The arm of an indicator stand swivels on a ball that stands on the base's rocker. This part is the ball and its post. The datum is the top face of the rocker's boss.

- Boss: tapped M6 x 1, 8.6 mm deep.
- The arm's socket grips a 12.5 mm ball. It is 20.5 mm in outside diameter and must clear the boss when the arm lies level.
- The stud is dropped through the socket, post first, past a lip of 9.8 mm.
- For a level arm, the post swings into notches 8.2 mm wide in the socket.
- Locking presses the ball with 3,400 N between a cup and the lip.
- The arm's load puts 2.8 N m on the ball.
- Tightened with a spanner, with the socket already in place. Oil and coolant mist.
- 4,000 a year.

The level arm fixes the height: the socket's radius is 10.25 mm, so the ball's centre stands 10.5 above the boss and leaves 0.25 clear.

Everything below the ball has to pass the 9.8 mm lip and enter an 8.2 mm notch. The collar that seats on the boss is therefore 8 mm, and the neck above it 7. Two flats, 7 mm across, take the spanner.

The thread is 8 mm long, just short of the tapped depth. Its relief is the weakest section, at 4.6 mm diameter: 2.8 N m bends it to 32M/πd³ = 293 MPa. That leaves plain free-cutting steel little margin for a knock, so I turn the stud from 42CrMo4 bar, bought quenched and tempered, then mill the flats and blacken it. A 1 mm fillet joins neck and ball.

The part in FreeCAD (millimetres):

```python
"""Lower stud; z = 0 is the ball's centre, and the top face of the boss lies at z = -10.5."""

import math

import FreeCAD as App
import Part
from FreeCAD import Vector


class Lower:
    """Diameters of the stud's neck and ball."""
    neck_d = 7
    ball_d = 12.5


STUD_H, STUD_COLLAR_D, STUD_COLLAR_H, STUD_FLATS = 10.5, 8, 3, 7
STUD_THREAD, STUD_PITCH, STUD_THREAD_L = 6, 1, 8

r, root = STUD_THREAD / 2, STUD_THREAD / 2 - 0.7 * STUD_PITCH
collar, tip = STUD_COLLAR_H - STUD_H, -STUD_H - STUD_THREAD_L

# The fillet between neck and ball: its centre, and where it meets the ball
neck_r, ball_r, fillet_r = Lower.neck_d / 2, Lower.ball_d / 2, 1
fillet_x = neck_r + fillet_r
fillet_z = -math.sqrt((ball_r + fillet_r) ** 2 - fillet_x ** 2)
k = ball_r / (ball_r + fillet_r)
fillet_end = Vector(k * fillet_x, 0, k * fillet_z)

# Half the angle that the fillet spans, for the point midway along it
half = math.atan2(-fillet_z, fillet_x) / 2
fillet_mid = Vector(fillet_x - fillet_r * math.cos(half), 0, fillet_z + fillet_r * math.sin(half))

outline = Part.makePolygon([Vector(x, 0, z) for x, z in (
    (0, ball_r),
    (0, tip),
    (root, tip),
    (r, tip + r - root),
    (r, -STUD_H - 2.2),
    (root, -STUD_H - 1.5),
    (root, -STUD_H),
    (STUD_COLLAR_D / 2, -STUD_H),
    (STUD_COLLAR_D / 2, collar),
    (neck_r, collar + 1),
    (neck_r, fillet_z),
)])
fillet = Part.Arc(Vector(neck_r, 0, fillet_z), fillet_mid, fillet_end).toShape()
ball = Part.Arc(fillet_end, Vector(ball_r, 0, 0), Vector(0, 0, ball_r)).toShape()

profile = Part.Face(Part.Wire(outline.Edges + [fillet, ball]))
stud = profile.revolve(Vector(0, 0, 0), Vector(0, 0, 1), 360)

flats = [
    Part.makeBox(2, STUD_COLLAR_D, STUD_COLLAR_H + 1,
                 Vector(s * (STUD_FLATS / 2 + 1) - 1, -STUD_COLLAR_D / 2, -STUD_H))
    for s in (-1, 1)
]

result = stud.cut(flats)
Part.show(result)
```
